Needed: the bladed hub of a 60 mm axial fan, 200,000 a year. It turns at 14,000 rpm and should move 11 l/s against 250 Pa. Heights z are from the fan's outlet face; the inlet lies toward +z.

- Duct: radius 28.6 mm at z 10, widening to 28.8 mm at z 32.
- Fixed motor base: radius 17.2 mm, top at z 10.
- Inlet guard: inner face at z 37.7; it can sag 1.5 mm.
- Steel shaft: 3 mm, its end at z 34.3. A 4.4 mm spring round it presses on the hub at z 29.
- Steel magnet cup inside the hub: outside diameter 30.8 mm, open rim at z 11, crown from z 28.9 to 29.7. The crown has a 9 mm centre hole and five 2.2 mm holes on an 8.5 mm radius.
- Windings reach z 26 inside the cup.
- Torque up to 0.02 N·m, from cup to blades.
- Balance G6.3, correctable in two planes.
- Air at 45 °C; UL 94 V-0.

At 14,000 rpm the tips run at 41 m/s, so the blades need a stiff plastic that keeps its shape when warm: PBT-GF30 V0. It is moulded round the shaft, whose knurled end sits 5.3 mm deep in the hub.

Five blades each wrap 67° of their 72°. They do not overlap, so the mould parts along their edges without slides. They rise 15 mm at the root and 14 mm at the tip, and end at 28.1 mm radius, 0.5 mm inside the duct's narrowest place.

Five 2 mm pegs pass the cup's holes and are heat-staked to 4 mm heads; they carry the torque. Pegs with play cannot centre the cup. Ten ribs with crests on 30.72 mm do that, with a light press of 0.08 mm. Five more ribs brace the boss and seat the crown.

For balance there are ten putty cells in the nose and ten in the rim, as far apart as the hub allows. The nose ends at z 36, clear of the sagging guard.

CAD program (FreeCAD, mm):

```python
"""Impeller."""

from math import radians, tan
import FreeCAD as App
import Part
from FreeCAD import Vector

DRAFT = 0.6
HUB_LEAN = tan(radians(1))
BORE_R = 28.6
BASE_R = 17.2
WELL_H = 3
SHAFT_D = 3
TUBE_TOP = 25
EDGE = 0.3
GROOVE_D = 2.3
GROOVE_W = 0.65
SHAFT_FROM, SHAFT_TO = 1, 34.3
SHAFT_PLAY = 0.01
SPRING_L = 4
ROTOR_Z = 11
MAGNET_Z = 11.5
MAGNET_H = 15
CUP_D = 30.8
CUP_T = 0.8
CUP_R = 2.4
SHOULDER = MAGNET_Z + MAGNET_H  # the cup's corner begins here, and seats the magnet
CUP_H = SHOULDER + CUP_R + CUP_T - ROTOR_Z
PEG_R = 8.5
PEG_D = 2
PEG_PROUD = 3.2
PEG_POINT = 0.6
HEAD_D = 4
HEAD_H = 0.7
HUB_TOP, HUB_WALL, HUB_GRIP, GRIP_L, HUB_BOSS_D, HUB_RIB = 36, 1.7, 0.08, 1.5, 6.4, 1
PUTTY_R, PUTTY_W, PUTTY_H, RIM_PUTTY_W, RIM_PUTTY_H = 13, 2.2, 1.3, 0.8, 2.5  # ten cells in the nose and ten in the rim: each plane corrects 1.7 g mm
BLADES, TIP_GAP, BLADE_WRAP, BLADE_Z, BLADE_T, SHUT_OFF = 5, 0.5, 67, 14, 1.4, 2
BLADE_ROOT, RISE_ROOT, RISE_TIP, CAMBER = 16.4, 15, 14, 0.35  # about 8 W at the shaft for 14,000 rpm and 1.4 m3/min


def turned(*outline):
    """A solid of revolution about z from (radius, z) corners."""
    wire = Part.makePolygon([Vector(r, 0, z) for r, z in outline], True)
    return Part.Face(wire).revolve(Vector(0, 0, 0), Vector(0, 0, 1), 360)


def ring_of(shape, radius, count, start=0):
    """Copies of a shape, turned about z."""
    shape = shape.translated(Vector(radius, 0, 0))
    return [shape.rotated(Vector(0, 0, 0), Vector(0, 0, 1), start + 360 * i / count) for i in range(count)]


def round_rim(shape, radius, z, fillet):
    """Fillet the circular edge of a turned solid at (radius, z)."""
    corner = Vector(radius, 0, z)
    rim = [e for e in shape.Edges if len(e.Vertexes) == 1 and e.Vertexes[0].Point.distanceToPoint(corner) < 1e-4]
    return shape.makeFillet(fillet, rim)


def blade_stations():
    """From trailing to leading edge: the plane of each section, and the blade's height at root and tip."""
    for t in (i / 6 for i in range(7)):
        rise = t + CAMBER * t * (1 - t)
        turn = App.Rotation(Vector(0, 0, 1), BLADE_WRAP * t)
        lean = App.Rotation(Vector(1, 0, 0), 90 + SHUT_OFF * t)
        yield turn * lean, BLADE_Z + RISE_ROOT * rise, BLADE_Z + RISE_TIP * rise, t


def make_shaft():
    r, groove = (SHAFT_D - SHAFT_PLAY) / 2, WELL_H - GROOVE_W
    return turned((0, SHAFT_FROM), (r - EDGE, SHAFT_FROM), (r, SHAFT_FROM + EDGE), (r, groove), (GROOVE_D / 2, groove),
                  (GROOVE_D / 2, WELL_H), (r, WELL_H), (r, SHAFT_TO - EDGE), (r - EDGE, SHAFT_TO), (0, SHAFT_TO))


staked = True

inside, ceiling = CUP_D / 2 + 0.1, HUB_TOP - HUB_WALL
root, tip = BLADE_ROOT, BORE_R - TIP_GAP

sections = []
for plane, z_root, z_tip, t in blade_stations():
    half = BLADE_T / 2 * (1 + 1.2 * t * (1 - t) - 0.25 * t)
    skirt = BASE_R + 0.1  # under a blade the hub's draft is reversed
    corners = [(root, ROTOR_Z + 0.5), (skirt, ROTOR_Z + 0.5), (skirt + HUB_LEAN * (z_root - ROTOR_Z), z_root - 1.3 * half),
               (tip, z_tip - half), (tip, z_tip + half), (root, z_root + 1.3 * half)]
    sections.append(Part.makePolygon([plane.multVec(Vector(x, y, 0)) for x, y in corners], True))
blade = Part.makeLoft(sections, True, False, False, 8)

# ten of these centre the cup once the pegs are in its holes; their crests have no draft where they bear
grip = (CUP_D - HUB_GRIP) / 2
sections = []
for z, crest, width in ((ROTOR_Z + 0.5, grip + 0.45, 0.3), (SHOULDER - GRIP_L - 0.5, grip + 0.15, 0.45), (SHOULDER - GRIP_L, grip, 0.5),
                        (SHOULDER + 1, grip, 0.6), (ceiling, grip - 0.3, 0.9)):
    corners = [(crest, -width / 2, z), (root, -width / 2 - 0.8, z), (root, width / 2 + 0.8, z), (crest, width / 2, z)]
    sections.append(Part.makePolygon([Vector(*corner) for corner in corners], True))
crush_rib = Part.makeLoft(sections, True, True)

r, under_cup = PEG_D / 2, ROTOR_Z + CUP_H - CUP_T
point, thin = under_cup - PEG_PROUD, r - HUB_LEAN * PEG_PROUD
head = [(HEAD_D / 2, under_cup), (HEAD_D / 2, under_cup - HEAD_H), (0, under_cup - HEAD_H)]
pilot = [(thin, point + PEG_POINT), (thin - PEG_POINT, point), (0, point)]
peg = turned((0, ceiling), (r + HUB_LEAN * (ceiling - under_cup), ceiling), (r, under_cup), *(head if staked else pilot))

boss_z, nose = TUBE_TOP + SPRING_L, BASE_R - HUB_LEAN * (HUB_TOP - ROTOR_Z)
rebate, rebate_z = CUP_D / 2 + RIM_PUTTY_W, ROTOR_Z + RIM_PUTTY_H  # the crush ribs divide it into cells for putty
band, band_z = PUTTY_R - PUTTY_W / 2 - 1, ceiling - PUTTY_H  # the wall steps down under the nose's cells
part = turned((0, HUB_TOP), (nose, HUB_TOP), (BASE_R, ROTOR_Z), (rebate + 0.05, ROTOR_Z), (rebate, rebate_z),
              (inside + HUB_LEAN * (band_z - rebate_z), rebate_z), (inside, band_z), (band + 0.5, band_z), (band - 0.3, ceiling),
              (HUB_BOSS_D / 2 + 0.1, ceiling), (HUB_BOSS_D / 2, boss_z), (0, boss_z))
part = round_rim(part, nose, HUB_TOP, 2.5)
part = round_rim(part, inside, band_z, 1)
part = part.cut(make_shaft())  # moulded in, on a diamond knurl

# ribs brace the boss and seat the cup
rib_z = ROTOR_Z + CUP_H
foot, crown = HUB_RIB / 2, HUB_RIB / 2 + tan(radians(DRAFT)) * (ceiling - rib_z)
profile = Part.makePolygon([Vector(0, -foot, rib_z), Vector(0, foot, rib_z), Vector(0, crown, ceiling), Vector(0, -crown, ceiling)], True)
rib = Part.Face(profile).extrude(Vector(root - HUB_BOSS_D / 2, 0, 0))
part = part.fuse(ring_of(rib, HUB_BOSS_D / 2 - 0.5, BLADES))
part = part.fuse(ring_of(peg, PEG_R, BLADES))
part = part.fuse(ring_of(crush_rib, 0, 2 * BLADES, 90 / BLADES))
part = part.fuse(ring_of(blade, 0, BLADES))

# cells for balancing putty
floor = Vector(0, 0, HUB_TOP - PUTTY_H)
web = Part.makeBox(2 * PUTTY_W, HUB_RIB, PUTTY_H, floor + Vector(-PUTTY_W, -HUB_RIB / 2, 0))
cells = Part.makeCylinder(PUTTY_R + PUTTY_W / 2, PUTTY_H, floor)
cells = cells.cut(Part.makeCylinder(PUTTY_R - PUTTY_W / 2, PUTTY_H, floor))
cells = cells.cut(ring_of(web, PUTTY_R, 2 * BLADES))
part = part.cut(cells)

result = part
Part.show(result)
```
